- Closing element of a small charging valve for nitrogen. Supply gas lifts it; the stored gas shuts it, without a spring. A pin pushed from below vents the gas.
- Heights are from the valve's flat seat.
- Below the seat: a 1.4 mm throat, opening 4 mm down into a 3.1 mm hole through which the pin comes.
- Above the seat: a 2.5 mm recess, 0.45 mm deep, then a 3.1 mm cage. Tabs across the cage at 3.2 mm end the travel, which must be about 1 mm.
- Seal: an O-ring of 1 mm bore and 0.6 mm cord, which must lift with the poppet.
- Charge 180 bar, peaks of 600 bar: up to 121 N onto the seat.
- 20,000 a year, clean gas with some oil.

The O-ring must neither stay behind on the seat nor be crushed. It sits in a 1 mm waist between the head and a 1.35 mm land, so it rises with the poppet. The head is 2.8 mm across and stops on the edge of the 2.5 mm recess, which holds the cord at 0.45 mm, a squeeze of 25%. At 121 N that narrow edge bears about 97 MPa.

The land fills the throat to within 0.025 mm a side, leaving the O-ring little gap to creep into. It is 0.3 mm long, so a 1 mm lift takes it clear of the throat, and gas flows round the 1.1 mm stem.

The stem reaches 5 mm down, 1 mm into the wider hole, where the pin finds it. Its end is tapered so that the O-ring can be slipped on.

Brass C360 cuts cleanly at this size, so the poppet is turned from bar, with the stem cut at full depth in one pass.

The model, in build123d:

```python
"""Poppet. Its O-ring is captive in the waist, so that it lifts off the seat against the gas."""

from math import radians, tan
from build123d import *

PLAY = 0.05  # of the land in the throat, on diameter
LEAD = tan(radians(30))  # slope of the lead-ins that seals pass
THROAT_D = 1.4
STEM_D, STEM_L, LAND_D, LAND_L, WAIST_W = 1.1, 5, THROAT_D - PLAY, 0.3, 0.45
POPPET_D, POPPET_L, POPPET_EDGE = 2.8, 2.2, 0.1
WAIST_D = 1
POPPET_STEM = [  # stem and land, each with a lead-in for the O-ring
    (STEM_D - 2 * POPPET_EDGE, -STEM_L), (STEM_D, POPPET_EDGE / LEAD - STEM_L),
    (STEM_D, -LAND_L - (LAND_D - STEM_D) / 2 / LEAD), (LAND_D, -LAND_L),
]


def turned(*corners):
    """A solid of revolution from its (diameter, height) corners."""
    with BuildPart() as solid:
        with BuildSketch(Plane.XZ):
            Polygon(*[(d / 2, z) for d, z in corners], align=None)
        revolve(axis=Axis.Z)
    return solid.part


def band(inner, outer, z, width):
    return turned((inner, z), (outer, z), (outer, z + width), (inner, z + width))


with BuildPart() as poppet:
    add(turned((0, -STEM_L), *POPPET_STEM, (LAND_D, WAIST_W), (POPPET_D, WAIST_W), (POPPET_D, POPPET_L), (0, POPPET_L)))
    add(band(WAIST_D, POPPET_D, 0, WAIST_W), mode=Mode.SUBTRACT)

result = poppet.part
```
